The gripper head of an underwater vehicle turns on a hard-anodised aluminium journal. Two ball bearings carry it inside the housing; this part steadies it at the mouth and keeps the shaft seal behind it from coming out.

From the housing's front face, going in:

- Seat for this part: 21.93 mm bore after coating, 6 deep.
- Directly behind it: a seal of 16 x 20 x 4 mm.
- Journal: 15.99 mm after coating, right through.
- In front: a collar on the journal turns 0.5 mm ahead of the face.

Duty: up to 115 N sideways, 8 rpm in either direction, in sea water with some sand. No grease can be relied on. The journal must never bind, from -10 to 50 °C, even after weeks under water. The journal's coating must not be worn through.

Yearly number: 200.

Running wet and without grease against a coated journal rules out metal. Acetal slides on water, takes up little of it and is softer than the coating. Sand is harder than the coating, though, and grains that bed in the acetal can score it; whether the coating lasts in sandy water is still to be tested. At 200 a year it is turned from rod.

The bush is a plain ring of 22 outside and 6 long, flush with the housing's face, so it clears the turning collar by 0.5 mm. Its end covers the rim of the 20 mm seal. With an outside 0.07 larger than the seat, it holds by its press fit at room temperature. From 20 down to -10 °C the acetal shrinks 22 x 30 x (110 - 23) x 10⁻⁶ = 0.057 mm more than the aluminium, which leaves 0.013, and creep can take that too. A loose bush can slide forward only 0.5 mm, until it rubs on the collar, so it still keeps the seal in.

Pressing closes the bore by about 0.075, so it is turned to 16.2. That leaves 0.13 mm of play on the journal, and an estimated 0.04 once the plastic is soaked and at 50 °C; this is still to be tested.

The side load presses with 115 / (16 x 5.4) = 1.3 MPa, which is light for acetal at this speed. All edges have 0.3 mm chamfers to start the press and the journal.

The model, in build123d:

```python
"""Roll bush."""

import math
from build123d import *

ROLL_BUSH = (16.2, 22, 6)


def outline(corners, plane=Plane.XY):
    """A closed outline with rounded corners, as a sketch on the plane."""
    with BuildSketch() as sketch:
        with BuildLine():
            points = [Vector(*c[:2]) for c in corners]
            ends = []
            for k, corner in enumerate(corners):
                here = points[k]
                back, on = (points[k - 1] - here).normalized(), (points[(k + 1) % len(points)] - here).normalized()
                radius, half = (corner[2] if len(corner) > 2 else 0), math.radians(back.get_angle(on)) / 2
                reach = radius / math.tan(half)
                ends.append((here + back * reach, here + on * reach))
                if radius:
                    ThreePointArc(ends[-1][0], here + (back + on).normalized() * (radius / math.sin(half) - radius), ends[-1][1])
            for k in range(len(ends)):
                if (ends[k - 1][1] - ends[k][0]).length > 1e-6:
                    Line(ends[k - 1][1], ends[k][0])
        make_face()
    face = sketch.face()
    return plane * (face if face.normal_at().Z > 0 else -face)


def turn(profile, mode=Mode.ADD, plane=Plane.XY):
    """Revolves a profile of (radius, z) about the plane's normal."""
    revolve(outline(profile, Plane(plane.origin, plane.x_dir, -plane.y_dir)), Axis(plane.origin, plane.z_dir), mode=mode)


def plain_bush(bore, outside, length):
    with BuildPart() as bush:
        turn([(bore / 2, 0.3), (bore / 2 + 0.3, 0), (outside / 2 - 0.3, 0), (outside / 2, 0.3), (outside / 2, length - 0.3), (outside / 2 - 0.3, length), (bore / 2 + 0.3, length), (bore / 2, length - 0.3)])
    return bush.part


result = plain_bush(*ROLL_BUSH)
```
